On a printer's sloping frame, a 20 mm slotted rail meets a 20 mm slotted cross bar at a right angle; measure from where their centrelines cross. This piece lies on their common top face and holds a NEMA 17 motor (42 mm square, M3 holes at 31 mm, 22 mm pilot 2 mm high) above it, shaft down, 40 mm down the slope and 29.5 mm inboard. The belt pulls the shaft down the slope with up to 84 N, and its tension is set by moving the motor 2 mm up or 1 mm down the slope. The 22 mm pulley flange comes 0.5 mm above the frame's top face. The piece also carries one end of a light controller case, 39 mm wide and centred 41 mm down the slope, whose end lies 57 mm inboard and whose M3 screw lies 63 mm inboard. 100 a year, indoors.

Everything rests on one plane, so a flat plate does it: 3 mm 5052, laser cut, with no bends. It overlaps both rail and bar, with two M3 screws in each, so it also braces their corner. These holes are drilled and countersunk; 3 mm is enough to sink the 1.9 mm heads.

The motor's four holes are 3.4 mm slots with 3 mm of travel, 2 mm up the slope and 1 mm down. The pilot opening is a slot of the same travel, 23 mm wide. That also gives the pulley's 22 mm flange 0.5 mm all round, where it rises into the plate. The belt can therefore run close under the motor.

A shelf reaches 12 mm further inboard, under the case's end, with a plain 3.4 mm hole for its screw. It is part of the same outline, so the case needs no bracket of its own.

The part in build123d (millimetres):

```python
"""Near motor plate.

x runs down the slope and y along the cross bar from its middle, so the centrelines cross at (0, -175) and inboard is +y.
The plate's underside, z = 0, lies on the frame's top face.
"""

from build123d import *

M3_CLEAR = 3.4
M3_SINK = 6.72
GRIP = 3  # the plate's thickness
PROFILE = 20
HALF = PROFILE / 2
CROSS_LENGTH = 330
RAIL_INNER = CROSS_LENGTH / 2
RAIL_Y = RAIL_INNER + HALF
MOTOR_PITCH = 31
MOTOR_PILOT = 22
PILOT_HOLE = MOTOR_PILOT + 1
MOTOR_HOLES = [(x * MOTOR_PITCH / 2, y * MOTOR_PITCH / 2) for x, y in ((1, 1), (-1, 1), (-1, -1), (1, -1))]
GANTRY_MOTOR_U = 40
GANTRY_MOTOR_V = 145.5
MOTOR_PLATE_U = (-20, 61)
MOTOR_TAKE_UP, MOTOR_LET_OUT = 2, 1  # each motor slides to tension its own belt
MOTOR_PLATE_V = (118, RAIL_Y + HALF)
MOTOR_PLATE_SLOPE_SCREWS, MOTOR_PLATE_BAR_SCREWS = (22, 50), (128, 154)
CASE_WIDTH = 39
CASE_U = 41
CASE_SCREW_X = 112
CASE_SHELF = 12


def countersunk(d, head, depth, angle=90):
    CounterSinkHole(d / 2, head / 2, depth, counter_sink_angle=angle)


def motor_plate_screws(side):
    return [(u, side * RAIL_Y) for u in MOTOR_PLATE_SLOPE_SCREWS] + [(0, side * v) for v in MOTOR_PLATE_BAR_SCREWS]


side = -1

slide = MOTOR_TAKE_UP + MOTOR_LET_OUT
with BuildPart() as part:
    with BuildSketch() as plate:
        for us, vs in ((MOTOR_PLATE_U, MOTOR_PLATE_V), ((CASE_U - CASE_WIDTH / 2, MOTOR_PLATE_U[1]), (MOTOR_PLATE_V[0] - CASE_SHELF, MOTOR_PLATE_V[0]))):
            with Locations((sum(us) / 2, side * sum(vs) / 2)):
                Rectangle(us[1] - us[0], vs[1] - vs[0])
        fillet(plate.vertices(), 1)
        with Locations((GANTRY_MOTOR_U + MOTOR_LET_OUT - slide / 2, side * GANTRY_MOTOR_V)):
            SlotCenterToCenter(slide, PILOT_HOLE, mode=Mode.SUBTRACT)
            with Locations(*MOTOR_HOLES):
                SlotCenterToCenter(slide, M3_CLEAR, mode=Mode.SUBTRACT)
        with Locations((CASE_U, side * CASE_SCREW_X)):
            Circle(M3_CLEAR / 2, mode=Mode.SUBTRACT)
    extrude(amount=GRIP)  # 3 mm, so that it takes countersinks and the motor seats on it
    with Locations(*[(u, v, GRIP) for u, v in motor_plate_screws(side)]):
        countersunk(M3_CLEAR, M3_SINK, GRIP)

result = part.part
```
